The toy walks because its rollers turn forward only. Design the catch that locks one roller against rolling backward and lets it click round forward. It has to work by its own weight, without a spring.

Datum is the roller's axis. The ratchet on it is 5 wide with 18 teeth, root radius 4.2, tip radius 5, and radial locking faces. A tyre 12 across stands on each side of it. Your pivot is a fixed pin of 2.2, 1.8 behind the axis and 9.5 above it, between two bosses 3.8 apart. A fixed pin of 2.4 stands 4.9 ahead and 8.9 above; it must stop the catch after about 10 degrees of lift, so that it cannot fall over when the parcel is tumbled.

Allow for 18 N at the tyre's tread on one catch, which makes 23 N at the teeth. Each toy has four: 800,000 a year.

The nose hangs ahead of the pivot and below it, so weight alone drops it on the ratchet. It reaches to a radius of 4.3, about 0.7 into the teeth. Over a width of 3.4 the 23 N then press with 10 MPa, which is little for acetal.

The angle of the nose matters more than its strength. The tooth's push passes about 0.8 under the pivot, so it draws the nose in instead of lifting it out.

The width of 3.4 leaves 0.2 on each side between the bosses, and keeps the catch off the tyres. The hole of 2.4 is loose on its 2.2 pin, because a catch this light must not stick. The back of the arm is straight and meets the stop pin.

It is a flat shape with one outline, injection moulded, parted in the middle and gated on the back of the hub, away from the nose.

The model, in CadQuery:

```python
"""Pawl. The origin is its pivot; X runs backward and Y up.

It is drawn before a turn of 30 degrees forward about the roller's axis, which brings the pivot from (6.3, 7.3) to its place 1.8 behind that axis and 9.5 above it.
"""

import cadquery as cq

PAWL_AT, PAWL_PIN, PAWL_HUB = (6.3, 7.3), 2.2, 4.4  # from the roller's axis
PAWL_W = 3.4
PAWL_NOSE = [(4.9, 5.9), (0.6, 6), (-0.6, 4.56), (-1.1, 4.17), (-1.9, 7.4), (5.8, 9.2)]

hub = cq.Workplane("XY").circle(PAWL_HUB / 2).extrude(PAWL_W / 2, both=True)
nose = (
    cq.Workplane("XY")
    .polyline([(y - PAWL_AT[0], z - PAWL_AT[1]) for y, z in PAWL_NOSE])
    .close()
    .extrude(PAWL_W / 2, both=True)
)

result = (
    hub.union(nose)
    .faces(">Z")
    .workplane(origin=(0, 0, 0))
    .hole(PAWL_PIN + 0.2)
)
```
